This bracket holds the rear eye of the left lift actuator on a mower's frame rail. One per machine, 300 a year.

Take the point on the rail's top level directly under the eye as datum: x outboard, y rearward, z up. The eye's 10 mm pin lies along x at z = 142. The actuator's clevis has a 6.6 mm slot centred on x = 0, open 23 mm forward of the pin and 14 mm above and below it.

The rail is a 50 mm square S235 steel tube from x = -53 to -3, with 2.5 mm walls and 6 mm corner radii. The bracket is welded to it. Beside its outer face a link swings to within 2 mm of the rail's top, so nothing may hang down there.

The actuator works along y and can stall at 3.5 kN, either way. The bracket stands outdoors, in rain and grass.

The pin stands 142 mm above the rail, and its line of force lies 3 mm outside the rail's face. An angle answers both: a foot on the rail's top and a plate standing at x = 0. It is laser cut from 6 mm S355 and folded once. The 6 mm plate fits the 6.6 mm slot.

The foot reaches inward to x = -47, where the rail's flat begins, and nothing goes below the rail's top. That keeps the link's path free.

The foot is welded to the rail all round, and the groove under the bend is filled, no further out than the rail's outer face. Through that fill the plate's pull passes into the rail's side wall; without it, the pull would bend the foot up off the rail. At the rail's top the plate sees 3,500 × 142 / (6 × 70² / 6) = 101 MPa. The side wall under it is only 2.5 mm thick and is the weak spot: 3,500 × 142 / (2.5 × 70² / 6) = 243 MPa at the plate's two ends, just over S235's yield of 235. In a stall it can yield a little there, but it holds: yielded right through, those 70 mm of wall carry 235 × 2.5 × 70² / 4 = 720 N m, and the stall brings 497.

The plate is 70 mm long at the foot and tapers to about 30 mm near the eye. The worst section is 38 mm below the pin: 3,500 × 38 / (6 × 30² / 6) = 148 MPa, well inside S355's yield. A 30 mm radius blends the taper there. The hole is 10.3 mm for the 10 mm pin.

CAD program (OpenSCAD, mm):

```openscad
// Left upright.

$fn = 96;

RAIL = 50;
TUBE_R = 6;
RAIL_X = 385;
RAIL_Z = 397;
RAIL_IN = RAIL_X - RAIL / 2;
RAIL_TOP = RAIL_Z + RAIL / 2;
PIN_D = 10;
ACT_X = 413;
ACT_Y = 355;
ACT_Z = 564;
UPRIGHT_T = 6;
UPRIGHT_Y = [302, 372];
BEND_R = 8;  // inside radius
eps = 1;

function unit(v) = v / norm(v);

// The arc of radius r that rounds the corner p between a and b.
function arc(a, p, b, r) =
    let (
        u = unit(a - p),
        v = unit(b - p),
        half = acos(u * v) / 2,
        centre = p + unit(u + v) * r / sin(half),
        from = p + u * r / tan(half) - centre,
        start = atan2(from[1], from[0]),
        sweep = sign(cross(p - a, b - p)) * (180 - 2 * half),
        n = ceil($fn * abs(sweep) / 360)
    )
    [for (i = [0:n]) centre + r * [cos(start + sweep * i / n), sin(start + sweep * i / n)]];

// The area inside points [u, v] or [u, v, radius].
module outline(points) {
    n = len(points);
    xy = [for (p = points) [p[0], p[1]]];
    polygon([
        for (k = [0:n - 1])
            each len(points[k]) == 2
                ? [xy[k]]
                : arc(xy[(k + n - 1) % n], xy[k], xy[(k + 1) % n], points[k][2])
    ]);
}

// An angle that stands on the rail and holds the actuator's rear eye; the origin lies under that eye.
// It doesn't lap the rail's side, where the rear link swings.
module upright() {
    eye = ACT_Z - RAIL_TOP;
    front = UPRIGHT_Y[0] - ACT_Y;
    rear = UPRIGHT_Y[1] - ACT_Y;
    inner = RAIL_IN + TUBE_R - ACT_X;
    t = UPRIGHT_T;

    difference() {
        intersection() {
            // folded sheet
            rotate([90, 0, 0])
                translate([0, 0, -rear])
                    linear_extrude(rear - front)
                        outline([
                            [inner, 0],
                            [t / 2, 0, BEND_R + t],
                            [t / 2, eye + 20],
                            [-t / 2, eye + 20],
                            [-t / 2, t, BEND_R],
                            [inner, t]
                        ]);

            // side outline
            rotate([90, 0, 90])
                translate([0, 0, -RAIL - 10])
                    linear_extrude(RAIL + 20)
                        outline([
                            [front, -1],
                            [rear, -1],
                            [rear, 20],
                            [14, eye + 14, 13],
                            [-14, eye + 14, 13],
                            [-15, eye - 38, 30],
                            [front, 20]
                        ]);
        }

        // pin hole
        translate([0, 0, eye])
            rotate([0, 90, 0])
                cylinder(d = PIN_D + 0.3, h = t + 2 * eps, center = true);
    }
}

upright();
```
